- Job: top plate of a maze robot used in schools. It carries the controller and shields the sensors below, which pupils must see and adjust through it.
- Datum: plate centre, x along the axle, front at -y.
- Stands on M3 pillars at (±61.5, ±21) and (±24.8, ±53.3).
- Carries M3 posts for an 80 × 29 mm controller at (±36.5, ±11.25).
- Trimmers to reach from above with a screwdriver, rotors 3 mm: (-3.4, -35.5), (30.6, -29.8), (-33.2, -23.5), (33, 21.6), (-31.2, 29.1).
- Lead bundles rise near (0, 16) and (±34.5, 0), up to eight thin wires each.
- A 10 mm strap for a larger pack passes at (±16, 46.5).
- The wheels, 33 mm in diameter, |x| 50 to 70.5, stand 0.5 mm higher than the underside.
- A hand presses on the middle with 50 N.
- It turns about the datum within a 160 mm circle.
- Yearly need: 600.

Pupils must see through it, so it is transparent red acrylic, laser-cut, with every opening made in the same pass. At 3 mm thick, the 50 N hand gives 50 × 106.6/4 = 1,333 N mm between the end pillars. Across the axle 86 mm of width remains, so the stress is 10 MPa.

Five 19 mm square windows open onto the trimmers. Each rotor's centre lies at least 2.6 mm inside its window, and R4 corners avoid sharp notches in a brittle sheet. The windows stay outside the controller's 29 mm width, so the board never covers them.

Leads pass through 9.5 × 6 mm windows; a fourth one, at the front, is spare. The strap gets two 11 × 3.5 mm slots.

As the wheels reach above the underside, the plate is notched 32 mm long beside each of them. The tapered flanks and R3 ears keep the swept circle to 145 mm. The notches' four inner corners at (±49, ±16) are rounded to R3, as the brittle sheet could crack from sharp ones under the hand. The rounding stays 13 mm from the axle, and so clears the wheels, which at this height reach only 4 mm to either side of it.

The part in build123d (millimetres):

```python
"""Upper deck."""

from build123d import *

DECK_T = 3
DECK_END_X, DECK_END_Y = 28.5, 60  # corner between an end and a flank
EAR_X = 74.5  # where the flank would meet the wheel notch
NOTCH_X, NOTCH_Y = 49, 16
FLANK_R, EAR_R = 30, 3
NOTCH_R = 3  # the brittle sheet could crack from sharp inner corners
SIDE_PILLAR, END_PILLAR = (61.5, 21), (24.8, 53.3)
M3_CLEAR = 3.4
WINDOW, WINDOW_R = 19, 4
NOSE_WINDOW_Y, FRONT_WINDOW, REAR_WINDOW = -36.5, (30, -26.5), (32, 28.5)
CABLE_WINDOW, CABLE_WINDOW_R = (9.5, 6), 1.5
CABLE_WINDOW_X, CABLE_WINDOW_Y = 34.5, 16
STRAP_SLOT, STRAP_SLOT_R = (11, 3.5), 1
UPPER_STRAP_SLOT = (16, 46.5)
BOARD_HOLE = (36.5, 11.25)
SIDES = (1, -1)  # left, right


def pair(x, y):
    return [(side * x, y) for side in SIDES]


def four(x, y):
    return pair(x, -y) + pair(x, y)


PILLARS = four(*SIDE_PILLAR) + four(*END_PILLAR)
BOARD_POSTS = four(*BOARD_HOLE)


def deck_outline():
    """The outline with its wheel notches, and the pillars' holes."""
    quarter = [(NOTCH_X, NOTCH_Y), (EAR_X, NOTCH_Y), (DECK_END_X, DECK_END_Y)]
    half = quarter + [(-x, y) for x, y in reversed(quarter)]
    with BuildSketch() as outline:
        Polygon(*half, *[(-x, -y) for x, y in half], align=None)
        fillet([v for v in outline.vertices() if abs(v.Y) > DECK_END_Y - 1], FLANK_R)
        fillet([v for v in outline.vertices() if abs(v.X) > EAR_X - 1], EAR_R)
        fillet([v for v in outline.vertices() if abs(abs(v.X) - NOTCH_X) < 1], NOTCH_R)
        with Locations(*PILLARS):
            Circle(M3_CLEAR / 2, mode=Mode.SUBTRACT)
    return outline.sketch


with BuildPart() as deck:
    extrude(deck_outline(), DECK_T)
    with BuildSketch():
        with Locations((0, NOSE_WINDOW_Y), *pair(*FRONT_WINDOW), *pair(*REAR_WINDOW)):
            RectangleRounded(WINDOW, WINDOW, WINDOW_R)
        with Locations((0, -CABLE_WINDOW_Y), (0, CABLE_WINDOW_Y)):
            RectangleRounded(*CABLE_WINDOW, CABLE_WINDOW_R)
        with Locations(*pair(CABLE_WINDOW_X, 0)):
            RectangleRounded(*CABLE_WINDOW, CABLE_WINDOW_R, rotation=90)
        with Locations(*pair(*UPPER_STRAP_SLOT)):
            RectangleRounded(*STRAP_SLOT, STRAP_SLOT_R)
        with Locations(*BOARD_POSTS):
            Circle(M3_CLEAR / 2)
    extrude(amount=DECK_T, mode=Mode.SUBTRACT)

result = deck.part
```
